- Visible surround of a mower's stop bar, between two lids. It also keeps the bar and the rear lid on their hinges.
- Datum: the bar's hinge line, 19 mm above the deck.
- Bar: 108 mm wide, from 20 to 60 mm ahead. Its 5 mm pins lie in half-open seats 47 mm either side of centre. Two arms reach 63.5 mm ahead, with their tops level with the datum. Springs lift the bar with 9 N.
- Rear lid: 5 mm pins 17 mm behind and 3.5 mm up, 39 to 47.5 mm from centre, in half-open seats 45.2 mm either side. It opens by 121°, where it rests on the frame.
- Deck holes for 2.9 mm screws from below: 60 mm either side at 78 mm ahead, 30 mm either side at 8 mm ahead. Their raised seats, with O-rings, lie 19.4 mm below the datum in front and 18.7 mm behind.
- Deck ledge: 96 mm wide, from 72 to 88 mm ahead, its top 1 mm below the datum.
- Front lid ends 89.8 mm ahead; rear lid starts 27.6 mm behind, its 78 mm tab 7 mm. Flush outside: 120 mm wide on top, 146 mm below, crown 7–13 mm up.
- Sun and rain. 20,000 a year.

One piece can close both hinges if it is simply set down over them. The pins already lie in half-open seats, so the frame gets 5.4 mm notches that open downward: two for the rear lid, and two in lugs that reach down over the bar's pins. No clips or loose hinge pins are needed.

The opening leaves at least 0.5 mm round the bar. Its collar is 2.5 mm thick and ends level with the hinge line. The front ends of the bar's arms press up against it, so the collar is also the upper stop against the springs' 9 N.

Four bosses take screws from below, so none shows on top. Behind the bar the surface dips into a shallow trough.

ASA keeps its colour and toughness in sunlight. The wall is 2.5 mm thick. The mould parts along the lower edge and under the collar, and the notches need no slides since they open the same way.

The model, in build123d:

```python
"""Spine frame, round the stop bar, here called the button.

The mower's nose points to -y; the origin is on the floor under the middle of the rear axle, so the brief's datum lies at y = -35, z = 241."""

import functools
import math
from build123d import *

DRAFT = 0.7  # bosses, ribs and bores
WALL_DRAFT, LEAST_DRAFT = 1.5, 0.6
SIDES = (-1, 1)
PILOT_3 = 2.3
BOSS_3 = 6.6
DECK_TOP = 222
DECK_EDGE = [(54, -357, 168), (75, -290, 176), (87, -248, 187), (102, -192, 198), (111, -150, 204), (119, -116, 208), (118, -110, 211),
             (103, -59, 217), (96, -9, 218), (89, 38, 217), (83, 70, 209), (74, 93, 197)]
DECK_BED = [(42, *DECK_EDGE[0][1:]), *((x, y, z) for x, (_, y, z) in zip((58, 64, 70, 75), DECK_EDGE[1:])), (75, -134, 209), (75, -126, 221),
            (75, -66, DECK_TOP), (74, -9, DECK_TOP), (71, 38, 219), (67, 70, 211), (62, 87, 202)]
CONSOLE_FROM = 8
LEDGE_W = 96
LEDGE_Y = (-123, -107)
SPINE_WALL = 2.5
SPINE = [(-362, 48, 165, 37, 175, 177), (-306, 60, 181, 47, 200, 203), (-260, 66, 197, 54, 217, 222), (-195, 70, 213, 58, 233, 239), (-128, 72, 222, 60, 241, 248),
         (-65, 73, 228, 60, 245, 252), (-10, 73, 230, 60, 247, 254), (45, 71, 229, 58, 246, 252), (100, 67, 224, 54, 240, 245)]
FRAME_Y = (-124, -9)
GAP = 0.8
REAR_HINGE = (-18, 244.5)
TRUNNION_D = 5
TAB_HALF = 39
TAB_RECESS_Y = -29
TROUGH_Z = 243.5
STOP_W, STOP_ENDS, STOP_CORNER_R, STOP_Z = 108, (-95, -55), 3, 241  # the button's width, front and rear, corners and lower edge
STOP_Y = -74  # where its springs and magnets stand
STOP_HINGE = (-35, STOP_Z)
STOP_CRADLE_X = 47
FRAME_SCREWS = [(s * x, y, z) for s in SIDES for x, y, z in ((60, -113, 221.6), (30, -43, DECK_TOP + 0.3))]


def peg(d, z0, z1, at=(0, 0), draft=DRAFT):
    """A drafted round boss or core pin, d across at z0 and narrowing toward z1."""
    base = Plane((*at[:2], z0), z_dir=(0, 0, math.copysign(1, z1 - z0)))
    h = abs(z1 - z0)
    return Solid.make_cone(d / 2, d / 2 - h * math.tan(math.radians(draft)), h, base) if draft else Solid.make_cylinder(d / 2, h, base)


def polygon(points):
    return Face(Wire.make_polygon(points))


def across(profile, x0=-250, x1=250):
    """A side view of (y, z) drawn across the mower."""
    return Solid.extrude(polygon([(x0, y, z) for y, z in profile]), (x1 - x0, 0, 0))


def mirrored(half):
    """The whole outline of a right half, anticlockwise from the nose."""
    return [*half, *((-p[0], *p[1:]) for p in reversed(half) if p[0])]


def grown(outline, by):
    """An anticlockwise outline moved outward."""
    points, out = [Vector(*p[:2]) for p in outline], []
    for a, b, c in zip(points[-1:] + points, points, points[1:] + points[:1]):
        m, n = ((q - p).normalized().cross(Vector(0, 0, 1)) for p, q in ((a, b), (b, c)))
        out.append(tuple(b + (m + n) * (by / (1 + m.dot(n))))[:2])
    return out


def level(outline, z):
    return [(p[0], p[1], z) for p in outline]


def oblong(x0, x1, y0, y1):
    return [(x0, y0), (x1, y0), (x1, y1), (x0, y1)]


def facet(a, b, c, d):
    """The face between four corners: flat where they lie in a plane, else ruled."""
    if abs((b - a).cross(c - a).normalized().dot(d - a)) < 1e-7:
        return polygon([a, b, c, d])
    return Face.make_surface_from_curves(Edge.make_line(a, b), Edge.make_line(d, c))


def closed(faces):
    return Solid(Shell(faces)).fix()


def faceted(rings):
    """A solid through closed rings of corners. A ring that isn't level is closed across, from its right half to its left."""
    rings = [[Vector(p) for p in ring] for ring in rings]
    n = len(rings[0])
    faces = [facet(a[k - 1], a[k], b[k], b[k - 1]) for a, b in zip(rings, rings[1:]) for k in range(n)]
    for ring in (rings[0], rings[-1]):
        flat = max(p.Z for p in ring) - min(p.Z for p in ring) < 1e-7
        faces += [polygon(ring)] if flat else [facet(ring[k], ring[k + 1], ring[-k - 2], ring[-k - 1]) for k in range(n // 2 - 1)]
    return closed(faces)


def drafted(outline, z0, z1, draft=WALL_DRAFT, r=0):
    """A drafted prism: the outline at z0, narrowing toward z1, its corners rounded by r."""
    shrink = abs(z1 - z0) * math.tan(math.radians(draft))
    ends = [(outline, z0, r), (grown(outline, -shrink), z1, max(r - shrink, 0.3))]
    if not r:
        return faceted([level(o, z) for o, z, _ in ends])
    wires = [Wire.make_polygon(level(o, z)) for o, z, _ in ends]
    return Solid.make_loft([w.fillet_2d(e[2], w.vertices()) for w, e in zip(wires, ends)], ruled=True)


def rib(a, b, t, z0, z1, draft=DRAFT):
    """A drafted rib from a to b, t thick at z0."""
    a, b = Vector(*a[:2]), Vector(*b[:2])
    side = (b - a).normalized().cross(Vector(0, 0, t / 2))
    return drafted([tuple(p) for p in (a + side, b + side, b - side, a - side)], z0, z1, draft)


def joined(first, *rest):
    return first.fuse(*rest).solid()


def trunnion(y, z, x0, x1, d=TRUNNION_D):
    return Solid.make_cylinder(d / 2, abs(x1 - x0), Plane((min(x0, x1), y, z), x_dir=(0, 1, 0), z_dir=(1, 0, 0)))


def height_at(line, y):
    """Height at y of a side view of (y, z)."""
    a, b = next(((a, b) for a, b in zip(line, line[1:]) if y <= b[0]), line[-2:])
    return a[1] + (b[1] - a[1]) * (y - a[0]) / (b[0] - a[0])


BED = [(y, z) for _, y, z in DECK_BED]


def deck_z(y):
    """Height of the deck's top under the spine."""
    return height_at(BED[:CONSOLE_FROM + 1], y)


def under_deck(lift=0.0):
    """All that lies under the deck's top, raised by lift."""
    return across([(-400, 100), (140, 100), (140, DECK_TOP + lift), *((y, z + lift) for y, z in BED[CONSOLE_FROM - 1:0:-1]), (-400, deck_z(-400) + lift)])


@functools.cache
def spine_body(depth):
    """The spine from cap to rear lid, depth under the outside."""
    sections = []
    for k, (y, x_low, z_low, x_top, z_top, crown) in enumerate(SPINE):
        a, b = SPINE[max(k - 1, 0)], SPINE[min(k + 1, len(SPINE) - 1)]
        drop = depth * math.hypot(1, (b[5] - a[5]) / (b[0] - a[0]))
        side = [(x_low - depth + (z_low - 140) * 0.035, 140 - depth), (x_low - depth, z_low - 0.3 * drop), (x_top - 0.65 * depth, z_top - 0.93 * drop)]
        right, left = ([Vector(s * x, y, z) for x, z in side] for s in (1, -1))
        lines = [Edge.make_line(p, q) for p, q in zip(left[::-1] + right, (left[::-1] + right)[1:])]
        sections.append(Wire([*lines, Edge.make_three_point_arc(right[2], (0, y, crown - drop), left[2])]))
    return Solid.make_loft(sections)


def above(outline, depth=0.0, z=225, draft=WALL_DRAFT):
    """A tall drafted prism whose outline, moved in by depth, lies at height z."""
    return drafted(grown(outline, (z - 130) * math.tan(math.radians(draft)) - depth), 130, 275, draft)


def hinge_notch(y, z, x0, x1):
    """A notch over a trunnion, open downward."""
    r = TRUNNION_D / 2 + 0.2
    return joined(trunnion(y, z, x0, x1, 2 * r), across([(y - r, z), (y - r - 1, z - 40), (y + r + 1, z - 40), (y + r, z)], min(x0, x1), max(x0, x1)))


def frame_notches():
    return [hinge_notch(*REAR_HINGE, s * TAB_HALF, s * (TAB_HALF + 9)) for s in SIDES]


def button_opening(grow, z):
    return drafted(grown(oblong(-STOP_W / 2, STOP_W / 2, *STOP_ENDS), GAP + grow), z, 270, -1, STOP_CORNER_R + grow)


def frame_body(depth):
    """The spine's middle: a recess in front for the deck's ledge, a rim round the stop button, a trough behind it, and a recess for the rear lid's hinge."""
    front, rear = LEDGE_W / 2 + 2, TAB_HALF + 1
    plan = mirrored([(front, LEDGE_Y[1] + 2.4), (front, FRAME_Y[0]), (90, FRAME_Y[0]), (90, FRAME_Y[1]), (rear, FRAME_Y[1]), (rear, TAB_RECESS_Y)])
    trough = drafted(grown(oblong(-rear + 2, rear - 2, STOP_Y, TAB_RECESS_Y + 4), depth), TROUGH_Z - depth, 270, -20)
    return (spine_body(depth) & above(plan, depth, 230, 1)).solid().cut(button_opening(depth, TROUGH_Z - depth), trough).solid()


y, z = STOP_HINGE
with BuildPart() as frame:
    add(frame_body(0))
    add(frame_body(SPINE_WALL), mode=Mode.SUBTRACT)
    add([under_deck(0.3), button_opening(-0.3, STOP_Z - 1)], mode=Mode.SUBTRACT)
    # screw bosses, hinge notches, and the lugs over the button's trunnions
    add([(peg(BOSS_3, at[2], 260 if at[1] < STOP_Y else TROUGH_Z - 1, at, -DRAFT) & spine_body(1)).solid() for at in FRAME_SCREWS])
    add([peg(PILOT_3, at[2], at[2] + (14 if at[1] < STOP_Y else 18), at, LEAST_DRAFT) for at in FRAME_SCREWS], mode=Mode.SUBTRACT)
    add([(rib((s * STOP_CRADLE_X, y - 5), (s * STOP_CRADLE_X, y + 5), 2.6, z + 0.2, 260, -DRAFT) & spine_body(1)).solid() for s in SIDES])
    add([*frame_notches(), *(hinge_notch(y, z, s * (STOP_CRADLE_X - 3), s * (STOP_CRADLE_X + 3)) for s in SIDES)], mode=Mode.SUBTRACT)

result = frame.part
```
